The rotor of a 5000 rpm servo motor has two rows of eight magnets, one row per core. The core joins them to the shaft and closes their magnetic circuit.

- Shaft seat: 20.03 mm diameter, plain.
- Magnets: 31 mm long, inner radius 13.5 mm, each spanning 41°. They are glued on at 45° pitch and must keep their places while the glue cures.
- The two rows are turned 7.5° against each other, with the cores end to end. A 30 mm ring closes each outer end, and it is fitted before the magnets.
- Magnets go on radially, at any length within their tolerance.
- Peak torque is 7.16 N m, shared by both cores.
- Yearly need: 60,000.

A magnetic sleeve with the same section from end to end suits pressing from iron powder. The die forms the outside and its ribs in one stroke; after sintering only the bore is ground.

The sleeve is 27 mm outside and 20 mm inside, with a 3.5 mm wall. Shrunk on with 0.03 mm of interference, it presses on the shaft with roughly 45 MPa. At a friction of 0.1 that holds about 90 N m, far above its 3.6 N m share, so it needs no key.

Eight ribs, 0.8 mm wide and 0.6 mm high, stand between the magnets. They leave about 0.07 mm on each side, which spaces the magnets without a jig.

The core is 31.4 mm long, 0.4 mm more than a magnet. Each magnet therefore drops in between the end ring and the other core's ribs, which stand in its way because the rows are turned.

The model, in OpenSCAD:

```openscad
// Rotor core. Low ribs space the magnets while their glue cures.

$fn = 96;

STACK_L = 62;
CORE_BORE = 20;
POLES = 8;
CORE_D = 27;
CORE_RIB = [0.8, 0.6];
ROW_L = STACK_L / 2;
MAGNET_PLAY = 0.4;  // each core is longer than its magnets, which go in between a balance ring and the other core's ribs
CORE_L = ROW_L + MAGNET_PLAY;

module core_section(bore = CORE_BORE) {
    difference() {
        union() {
            circle(d = CORE_D);
            for (i = [0 : POLES - 1])
                rotate((i + 0.5) * 360 / POLES)
                    translate([CORE_D / 2, 0])
                        square([2 * CORE_RIB[1], CORE_RIB[0]], center = true);
        }
        circle(d = bore);
    }
}

linear_extrude(CORE_L)
    core_section();
```
